- Right wall of a drone's camera cage; joins floor to top deck and shields the lens.
- Datum: inner face x = 0, floor z = 0; y from the frame's centre, nose negative. The deck lies at z = 28.5.
- M3 screws at x = 2.5: from the floor at y = −68.5 and −55.5, entering up to 5.9 mm; from the deck at y = −68.5 and −33.5, entering 5.5 mm.
- Camera tilt axis: y = −62, z = 15. The lens reaches y = −76.
- A silicone damper plugs in from inside. From the axis, its window's corners are (±8.7, −7.5), (±10.3, −2.7) and (±8.5, 7.5); its neck is 0.2 larger all round, for grip. Barbs fore and aft reach 11.1, start 4.1 from the inner face and are 0.8 thick; they may not stand proud.
- Load: 25 N rearward, 40.8 above the floor.
- 600 a year; crashes expected.

Screws enter both edges, which rules out laminate: it would split. I mill the plate from 7075-T6, 5 mm thick, so an M3 thread keeps 1 mm of metal on each side. The sill under the damper's window is 7.5 mm deep and the rail above it 6 mm, enough for the screws' full reach.

If the deck gave no help, the knock would tip the plate about its heel and pull the front floor screw with about 53 N, which is little for M3.

The front edge runs out to y = −77.4, ahead of the lens. The rail reaches back to y = −29.7 for the rear deck screw, carried by a slanting strut with an open truss window. A rebate 0.9 mm deep in the outer face takes the barbs flush. The front edges are bevelled, and the inner face has a relief 2 mm deep at the chin. The plate is milled from both faces, tapped and anodised.

CAD program (CadQuery, mm):

```python
"""Right cage plate."""

import math
import cadquery as cq

PLATE_T = 2.5
ARM_T = 6
CAGE_T = 5
SKID_H = 7
STANDOFF_L = 20
ARM_Z = SKID_H
MIDDLE_Z = ARM_Z + ARM_T
DECK_Z = MIDDLE_Z + PLATE_T
TOP_Z = DECK_Z + STANDOFF_L
M3 = 3
MOUNT_Y, MOUNT_SCREW_PITCH = -51, 35
CAGE_H = TOP_Z - ARM_Z
CAGE_RAIL = 6
CAGE_CHIN, CAGE_KNEE, CAGE_BROW = (-77.4, 3.5), (-77.4, 11.5), (-74, 25.3)
CAGE_TOE_Y, CAGE_TOP_YS = -75, (-73.3, -29.7)
CAGE_BACK = [(-37.5, CAGE_H - CAGE_RAIL, 2.5), (-43, 11, 2.5), (-48, 8, 2.5), (-50.5, 0, 0.6)]
CAGE_TRUSS = [(-49.5, 12), (-45.2, 14), (-40, 24.5), (-50.5, 24.5)]
CAGE_TRUSS_R = 1.7
CAGE_FOOT_YS = (MOUNT_Y - MOUNT_SCREW_PITCH / 2, -55.5)
CAGE_BEVEL, CAGE_RAIL_BEVEL_YS = 1, (-63, -40)
CAGE_RELIEF, CAGE_RELIEF_DEPTH = [(-81, 2.8), (-73.8, 2.8, 1.7), (-73.8, 9.5, 1.7), (-81, 18)], 2
CAMERA_Y, CAMERA_UP = -62, 15  # the tilt axis, in the middle of the window
DAMPER_HALF = [(8.7, -7.5), (10.3, -2.7), (8.5, 7.5)]  # the cage's window, from the tilt axis
CAGE_SILL = CAMERA_UP + DAMPER_HALF[0][1]
DAMPER_R = 2.1
CAGE_REBATE, CAGE_REBATE_DEPTH = [(10.6, -6.1), (11.3, -2.7), (9.8, 5.9)], 0.9  # takes the damper's two barbs, fore and aft


def rounded(corners, radius=0, x=0):
    """A polygon with its corners rounded, each to its own radius or else to the one given."""
    points = [cq.Vector(*c[:2]) for c in corners]
    profile = cq.Workplane("YZ", origin=(x, 0, 0))
    for i, (corner, at) in enumerate(zip(corners, points)):
        r = corner[2] if len(corner) > 2 else radius
        back = (points[i - 1] - at).normalized()
        on = (points[(i + 1) % len(points)] - at).normalized()
        half = math.acos(back.dot(on)) / 2
        start, end = at + back * (r / math.tan(half)), at + on * (r / math.tan(half))
        profile = profile.lineTo(start.x, start.y) if i else profile.moveTo(start.x, start.y)
        if r:
            middle = at + (back + on).normalized() * (r / math.sin(half) - r)
            profile = profile.threePointArc((middle.x, middle.y), (end.x, end.y))
    return profile.close()


def flipped(corners, x=1, y=1):
    return [(c[0] * x, c[1] * y, *c[2:]) for c in corners]


def shifted(corners, x=0, y=0):
    return [(c[0] + x, c[1] + y, *c[2:]) for c in corners]


def both_sides(half):
    return half + flipped(half, x=-1)[::-1]


MOUNT_SCREW_YS = [MOUNT_Y + way * MOUNT_SCREW_PITCH / 2 for way in (-1, 1)]
CAGE_OUTLINE = [(CAGE_TOE_Y, 0, 0.6), (*CAGE_CHIN, 2), (*CAGE_KNEE, 4), (*CAGE_BROW, 4), (CAGE_TOP_YS[0], CAGE_H, 0.6),
                (CAGE_TOP_YS[1], CAGE_H, 0.6), (CAGE_TOP_YS[1], CAGE_H - CAGE_RAIL, 1), *CAGE_BACK]
CAGE_WINDOW = shifted(both_sides(DAMPER_HALF), CAMERA_Y, CAMERA_UP)
CAGE_REBATE_OUTLINE = shifted(both_sides(CAGE_REBATE), CAMERA_Y, CAMERA_UP)
CAGE_OUTER_BEVELS = [(CAGE_CHIN, CAGE_KNEE), (CAGE_KNEE, CAGE_BROW), [(y, CAGE_H) for y in CAGE_RAIL_BEVEL_YS]]
CAGE_INNER_BEVELS = [(CAGE_KNEE, CAGE_BROW)]
BEVEL_OVERHANG = 0.4  # the point of the bevel's vee runs this far outside the edge


def bevel_line(a, b):
    """The bottom line of the vee that bevels the cage's edge from a to b."""
    out = cq.Vector(a[1] - b[1], b[0] - a[0]).normalized() * BEVEL_OVERHANG
    return shifted([a, b], out.x, out.y)


vee = CAGE_BEVEL + BEVEL_OVERHANG
depth = vee - BEVEL_OVERHANG / 2

plate = (
    rounded(CAGE_OUTLINE).extrude(CAGE_T)
    .cut(rounded(CAGE_WINDOW, DAMPER_R).extrude(CAGE_T))
    .cut(rounded(CAGE_TRUSS, CAGE_TRUSS_R).extrude(CAGE_T))
)

for x, way, edges in ((CAGE_T, -1, CAGE_OUTER_BEVELS), (0, 1, CAGE_INNER_BEVELS)):
    for edge in edges:
        a, b = bevel_line(*edge)
        length = math.dist(a, b)
        angle = math.degrees(math.atan2(b[1] - a[1], b[0] - a[0]))
        bevel = (
            cq.Workplane("YZ", origin=(x, (a[0] + b[0]) / 2, (a[1] + b[1]) / 2))
            .slot2D(length + 2 * vee, 2 * vee, angle)
            .workplane(offset=way * depth)
            .slot2D(length + 2 * (vee - depth), 2 * (vee - depth), angle)
            .loft(ruled=True)
        )
        plate = plate.cut(bevel)

plate = plate.cut(rounded(CAGE_RELIEF).extrude(CAGE_RELIEF_DEPTH))
plate = plate.cut(rounded(CAGE_REBATE_OUTLINE, DAMPER_R, x=CAGE_T).extrude(-CAGE_REBATE_DEPTH))

rail_holes = (  # M3, through the rail
    cq.Workplane("XY", origin=(CAGE_T / 2, 0, CAGE_H))
    .pushPoints([(0, y) for y in MOUNT_SCREW_YS])
    .circle(M3 / 2)
    .extrude(-(CAGE_RAIL + 1))
)
sill_holes = (  # M3, through the sill
    cq.Workplane("XY", origin=(CAGE_T / 2, 0, 0))
    .pushPoints([(0, y) for y in CAGE_FOOT_YS])
    .circle(M3 / 2)
    .extrude(CAGE_SILL + 1)
)

result = plate.cut(rail_holes).cut(sill_holes)
```
